We need the bone of a driven finger, for both index and middle finger: 60 a year, all alike if possible.

Datum: the finger shaft's axis and the face on which the hub sits. The shaft is a hexagon, 7.96 mm across flats, with 4.9 mm of length for the hub. With the finger standing as below, one of its corners points 38° from forward toward the back of the hand. For the index finger a 4 mm chassis plate begins 5.5 mm above the datum face and reaches 6.6 mm past the axis. The finger must swing through 50° beside that plate, with its own middle about 7.4 mm above the datum.

The glove's finger runs through these points, forward and toward the back of the hand: (26, 4), (40, 1), (53, -8), (61, -16) mm. Inside it there is about 12 mm across and 15 mm in depth, less at the tip. A plastic pad covers the last 11 mm and needs a tongue 3 mm thick with a shoulder to stop on.

The pinch puts 50 N on the tip. The thumb closes between the two fingertips, so it can also push each aside with about as much. Keep it light.

The hub lies under the chassis plate and the finger level with it, so the lever is cranked. The hub is 4.9 mm high. The finger is 4 mm thick and starts 5.4 mm above the hub's base. The two join in a full-height step from 7 to 11 mm in front of the axis, which passes the plate's edge by 0.4 mm. The middle finger has no plate to pass, but using the same crank there makes it one part.

It is milled from both sides from 7075-T6, and the hexagon is broached, so the torque needs no key or pin.

From above, the outline follows the glove's finger as a chain of circles joined by tangents, 13 mm across at the hub and 3.6 mm at the tip. Holes of 4, 5, 6 and 4 mm lighten it. The first is the weakest place: 50 N × 46 mm on what is left of a 9.4 × 4 mm section gives about 42 MPa. The thumb's push aside, 50 N × 45 mm on the 5.4 mm of width that the hole leaves, bends it across its 4 mm and adds about 156 MPa. Together that is about 200 MPa, under half of the 500 MPa or so at which this alloy yields. The last length is thinned to 3 mm, and the step makes the pad's shoulder.

CAD program (OpenSCAD, mm):

```openscad
// Finger lever. Index and middle finger.

$fn = 96;
eps = 0.01;

WHEEL_M = 0.7;
PINION_TEETH = 12;
WHEEL_TEETH = 41;
SECTOR_M = 1;
SECTOR_TEETH = 38;

function toward(start, length, angle) = start + length * [cos(angle), sin(angle)];
function bearing_of(a, b) = atan2(b.y - a.y, b.x - a.x);

CARTRIDGE_AT = [8, 6];
WHEEL_WAY = -22;
FINGER_WAY = 38;
WHEEL_SPAN = WHEEL_M * (PINION_TEETH + WHEEL_TEETH) / 2;
LAYSHAFT_AT = toward(CARTRIDGE_AT, WHEEL_SPAN, WHEEL_WAY);
FINGER_AT = toward(LAYSHAFT_AT, SECTOR_M * (PINION_TEETH + SECTOR_TEETH) / 2, FINGER_WAY);
FINGER_HEX = 8;
LEVER_T = 4;
// a finger lever is cranked past the chassis plate
LEVER_HUB = 4.9;
LEVER_RISE = 5.4;
LEVER_STEPS = [7, 11];
// x, y, radius
FINGER_LEVER = [
    [FINGER_AT.x, FINGER_AT.y, 6.5],
    [61, 17.3, 4.7],
    [72, 18, 5.2],
    [85, 15, 5.5],
    [93, 9.8, 4.7],
    [98.5, 5.2, 2.6],
    [105, -1, 1.8]
];
FINGER_HOLES = [4, 5, 6, 4];
TIP_T = 3;

function about(origin, points) = [for (p = points) [p.x - origin.x, p.y - origin.y, p.z]];

module hexagon(flats, turn = 0) {
    rotate(turn) circle(d = flats / cos(30), $fn = 6);
}

// Where a lever's last length begins, with its X toward the tip.
module pad_seat(spine, z) {
    a = spine[len(spine) - 2];
    b = spine[len(spine) - 1];
    translate([a.x, a.y, z]) rotate(bearing_of(a, b)) children();
}

// A digit about its pivot: circles along the spine with webs between them, drilled light.
module lever_outline(spine, holes) {
    circles = about(spine[0], spine);
    difference() {
        for (i = [0 : len(circles) - 2])
            hull()
                for (c = [circles[i], circles[i + 1]])
                    translate([c.x, c.y]) circle(c.z);
        for (i = [0 : len(holes) - 1])
            translate([circles[i + 1].x, circles[i + 1].y]) circle(d = holes[i]);
    }
}

difference() {
    linear_extrude(LEVER_T + LEVER_RISE) lever_outline(FINGER_LEVER, FINGER_HOLES);
    translate([LEVER_STEPS[0] - 20, -15, LEVER_HUB]) cube([20, 30, LEVER_RISE]);
    translate([LEVER_STEPS[1], -40, -eps]) cube([80, 80, LEVER_RISE + eps]);
    // the shoulder on which the pad stops
    pad_seat(about(FINGER_AT, FINGER_LEVER), LEVER_RISE + TIP_T)
        translate([0, -10, 0]) cube([20, 20, LEVER_T]);
    translate([0, 0, -eps])
        linear_extrude(LEVER_HUB + 2 * eps) hexagon(FINGER_HEX, turn = FINGER_WAY);
}
```
